The moving jaw of a pair of locking pliers turns on two pins of one design. In both places its heel, 6.2 mm thick and hardened, lies between two hardened cheeks of 1.52 mm sheet. Measured from the outer face of the rear cheek, the front cheek's outer face is at 9.34 mm in the first joint and at 9.44 mm in the second.

The first joint is the harder one: 9.5 kN across the pin, shared by both cheeks. The jaw swings up to 77° under the hand, thousands of times, and must never be pinched. The pins must not come out in use.

Holes will be made to suit, up to 6 mm. Heads may stand 4 mm proud, without sharp edges. Grit and damp are normal, oil is rare. 200,000 pins a year.

The pin has two opposite tasks: a hard surface to turn on, and a soft end that can be riveted over. A shoulder separates them. The pin is cold headed from boron steel 23MnB4, and only the shank is induction hardened.

The 5.6 mm shank passes through the front cheek and the heel. Its shoulder rests on the rear cheek's inner face, and only the 5 mm tail behind it is upset. The riveting force goes into that cheek and can't squeeze the jaw.

The tail decides the size: 9,500 / 2 / 19.6 = 242 MPa of shear, against about 289 MPa at yield. A 4.5 mm tail would reach 299 MPa.

There is 9.44 mm between the heads, which fits the wider joint and leaves 0.1 mm in the narrower one, so one pin serves both. The heads are smooth domes, 7.5 mm across and 2 mm high.

The part in OpenSCAD (millimetres):

```openscad
// Rivet.

$fn = 96;

PLAY = 0.1;
DOME = [7.5, 2];
JAW_PIVOT = [5.6, 5, DOME, DOME];  // as set: shank, tail, front head and rear head (across, high)
TANG_T = 6.3;
SHEET = 1.52;
WIDTH = TANG_T + 2 * SHEET;
FORK_W = WIDTH + PLAY;
width = FORK_W;

shank = JAW_PIVOT[0];
tail = JAW_PIVOT[1];
front = JAW_PIVOT[2];
rear = JAW_PIVOT[3];

steps = 24;  // segments along a dome's arc

// Radius and height above the rim of a point on a dome's arc, t from 0 at the crown to 1 at the rim
function dome_point(dome, t) =
    let (
        rim = dome[0] / 2,
        height = dome[1],
        radius = (rim^2 + height^2) / (2 * height),
        angle = 2 * atan2(height, rim) * t
    )
    [radius * sin(angle), height - radius * (1 - cos(angle))];

module pin() {
    rotate_extrude()
        polygon([
            for (i = [0 : steps])
                let (p = dome_point(rear, i / steps)) [p[0], -p[1]],
            [tail / 2, 0],
            [tail / 2, SHEET],
            [shank / 2, SHEET],
            [shank / 2, width],
            for (i = [steps : -1 : 0])
                let (p = dome_point(front, i / steps)) [p[0], width + p[1]]
        ]);
}

pin();
```
